A pipette's four-digit counter is read through a clear window in the front of the handle, and a thin layer between the two must show one digit of each ring, hide the gear teeth and keep out the 70% ethanol used for wiping. The handle has a rebate 9.5 mm wide and 23 mm high, curved to R10.05 about an upright line, with an opening of 8.3 × 21.8 mm in its floor. Behind it stand four Ø10.6 rings at 6 mm pitch with a digit every 36°, their fronts 2.25 mm behind the middle of the rebate's floor; each has a round face 3.3 mm high with one notch in its top 1.2 mm, the lowest face lying from 10.6 to 7.3 mm below the rebate's centre, and 20,000 pipettes are made a year.

This layer has to bond, seal and mask at once, so it is black PET film, 0.15 mm thick, with adhesive on both faces. It is laser cut flat, about 9.7 × 22.8 mm, and takes the R10.05 curve as it is pressed into the rebate.

The outline stays 0.1 mm clear of the rebate's edges and covers 0.5 mm of the ledge all round. The outer apertures end 0.9 mm from the film's ends, so the bond on the ledge is unbroken.

Each aperture is 3 mm high, inside the ring's 3.3 mm round face, and the teeth above and below stay hidden when seen square on; beside some digits the notch shows in its top 1 mm. The rings stand 2.25 mm behind the film and the aperture ends 0.1 mm above the face's lower edge, so the teeth below come into sight from about 3° above, and from 20° above 0.7 mm of them shows: as drawn, the film fails to hide them from a reader who looks down on the counter. The apertures' lower edges must rise 0.3 mm, which leaves them 2.7 mm high. The teeth then stay hidden up to 10° above (2.25 × tan 10° = 0.4 mm), and digits up to 2.2 mm high still show whole; from steeper the teeth still show, and the counter has to be turned nearer square on. Each aperture is 4.4 mm wide: the next digit's centre lies 5.3 × sin 36° = 3.1 mm to the side, beyond the aperture's edge at 2.2 mm.

The model, in build123d:

```python
"""Window mask."""

from build123d import *

SHELL_R = 11.4
WINDOW_W = 9.5
WINDOW_H = 23
WINDOW_R = 10.05
MASK_T, APERTURE_W, APERTURE_H = 0.15, 4.4, 3
RING_PITCH = 6


def pane(radius, thickness, margin=0.1):
    """A piece of the handle's round front, as large as the window less a margin."""
    with BuildPart() as piece:
        with BuildSketch():
            Circle(radius + thickness)
            Circle(radius, mode=Mode.SUBTRACT)
            Rectangle(WINDOW_W - 2 * margin, 20, align=(Align.CENTER, Align.MAX), mode=Mode.INTERSECT)
        extrude(amount=WINDOW_H / 2 - margin, both=True)
    return piece.part


with BuildPart() as mask:
    add(pane(WINDOW_R, MASK_T))
    with BuildSketch(Plane.XZ), GridLocations(0, RING_PITCH, 1, 4):
        Rectangle(APERTURE_W, APERTURE_H)
    extrude(amount=SHELL_R, mode=Mode.SUBTRACT)

result = mask.part
```
